In a 230 V servo motor, copper coils are wound by needle straight into the slots of a steel stator. Design the insulation between wire and iron inside one slot.

Measured from the motor axis, the slot runs from radius 40.6 to 53.6 mm. It is 10.9 mm wide at the inner end and 17.9 mm at the outer, with 0.6 mm corner radii. A 3 mm opening in the middle of the inner end lets the needle in. The stack is 55 mm long and its punched edges are sharp.

At each end a moulded saddle on the tooth lifts the turns 3.5 mm off the stack, over a 1 mm rounded edge. The winding reaches about 127 °C and is potted afterwards. Every slot has one, twelve to a motor, so 120,000 are needed each year.

Space taken here is lost to copper, so I use 0.25 mm polyester film, cut from the roll. Four folds over a hot form give it the slot's shape, and the coil then traps it. A moulded lining could not be so thin over this length.

The film covers both tooth sides, the slot's floor and the inner lips. Its outside corners have a 0.75 mm radius, a little more than the iron's 0.6 mm, so it lies flat against the sides.

A 4 mm gap faces the 3 mm opening. The film's edges therefore stand 0.5 mm back on each side, out of the needle's way.

It is 60 mm long, and stands 2.5 mm proud of each end of the stack. That keeps the wire off the punched edges. It ends where the saddle's 1 mm round begins, so the turns do not bend its edge over.

The model, in OpenSCAD:

```openscad
// Slot liner. It stands proud of both ends of the stack, which keeps the wire off the punched edges.

$fn = 96;

SHEET = 0.5;
SHEETS = 110;
STACK = SHEET * SHEETS;
TEETH = 12;
TOOTH_W = 10.5;
SLOT_FROM = 40.6;
SLOT_TO = 53.6;
TOOTH_PITCH = 360 / TEETH;
LINER_T = 0.25;
LINER_R = 0.5;
LINER_GAP = 4;
LINER_PROUD = 2.5;
LINER_L = STACK + 2 * LINER_PROUD;

// A slot along X between two parallel-sided teeth, so far inside the iron.
module slot(inset, radius) {
    half = TOOTH_PITCH / 2;
    near = SLOT_FROM + inset;
    far = SLOT_TO - inset;
    a = (near * sin(half) - TOOTH_W / 2 - inset) / cos(half);
    b = (far * sin(half) - TOOTH_W / 2 - inset) / cos(half);
    offset(r = radius)
        offset(delta = -radius)
            polygon([[near, -a], [far, -b], [far, b], [near, a]]);
}

linear_extrude(height = LINER_L)
    difference() {
        slot(0, LINER_R + LINER_T);
        slot(LINER_T, LINER_R);
        translate([SLOT_FROM, 0])
            square([2, LINER_GAP], center = true);
    }
```
